Six hundred of these a year drive or return a 12 mm wide AT5 belt (5 mm pitch, teeth 1.2 high) whose two runs lie 56 mm apart between their toothed faces. Each sits on a steel shaft seat of 38 s6, 14 mm long, with a 5 x 5 x 12 key let in 3 mm deep, between two 60 mm discs that guide the belt's edges, and the set must pass through a 62 mm bore. The belt's driving force, the difference between its two strands, is up to 450 N and reverses often, and any play at the reversal shows up as an error in the carriage's position.

Runs 56 mm apart mean a 56 mm pulley, which at 5 mm pitch has 36 teeth. AT5 toothed bar in 6061-T6 can be bought, so the shop only saws it, bores it and broaches the keyway; no teeth are cut here.

I choose bar with the narrow tooth gap. Its grooves are 0.05 mm wider than the belt's teeth, and that is all the play at a reversal. The width of 14 mm gives the belt 1 mm on each side and matches the seat, so the discs bear on pulley and shoulder alike.

The bore is 38 mm on a seat about 0.06 mm larger. Warmed by 100 °C it grows 0.09 mm and slips on. The keyway's roof is 0.3 mm clear of the key and 5.5 mm from the tooth groove above it.

The part in build123d (millimetres):

```python
"""Pulley."""

import math
from build123d import *

LEAD_IN = 0.5
TOOTH_H, TOOTH_TIP, TOOTH_ANGLE = 1.2, 2.5, 25
TOOTH_PLAY = 0.05               # groove wider than the tooth: the narrow gap of positioning drives
PULLEY_TEETH, PULLEY_D, PULLEY_W, PULLEY_BORE = 36, 56, 14, 38
PULLEY_KEY = (5, 12, 3)
KEY_TOP_PLAY = 0.3


def tooth_width(depth, play=0):
    """Width of an AT5 tooth, or of its groove, at a distance from the tip."""
    return TOOTH_TIP + play + 2 * depth * math.tan(math.radians(TOOTH_ANGLE))


def keyway_top(d, key):
    """From the axis to the roof of a hub's keyway."""
    return d / 2 - key[2] + key[0] + KEY_TOP_PLAY


PULLEY_GROOVE = [(s * tooth_width(h, TOOTH_PLAY) / 2, PULLEY_D / 2 - TOOTH_H + h) for s, h in ((-1, TOOTH_H), (-1, 0), (1, 0), (1, TOOTH_H))]

with BuildPart() as pulley:
    Cylinder(PULLEY_D / 2, PULLEY_W)
    Hole(PULLEY_BORE / 2)
    chamfer(pulley.edges().filter_by(GeomType.CIRCLE).group_by(SortBy.RADIUS)[0], LEAD_IN)
    with BuildSketch():
        with PolarLocations(0, PULLEY_TEETH):
            Polygon(*PULLEY_GROOVE, align=None)
        Rectangle(PULLEY_KEY[0], keyway_top(PULLEY_BORE, PULLEY_KEY), align=(Align.CENTER, Align.MIN))
    extrude(amount=PULLEY_W / 2, both=True, mode=Mode.SUBTRACT)

result = pulley.part
```
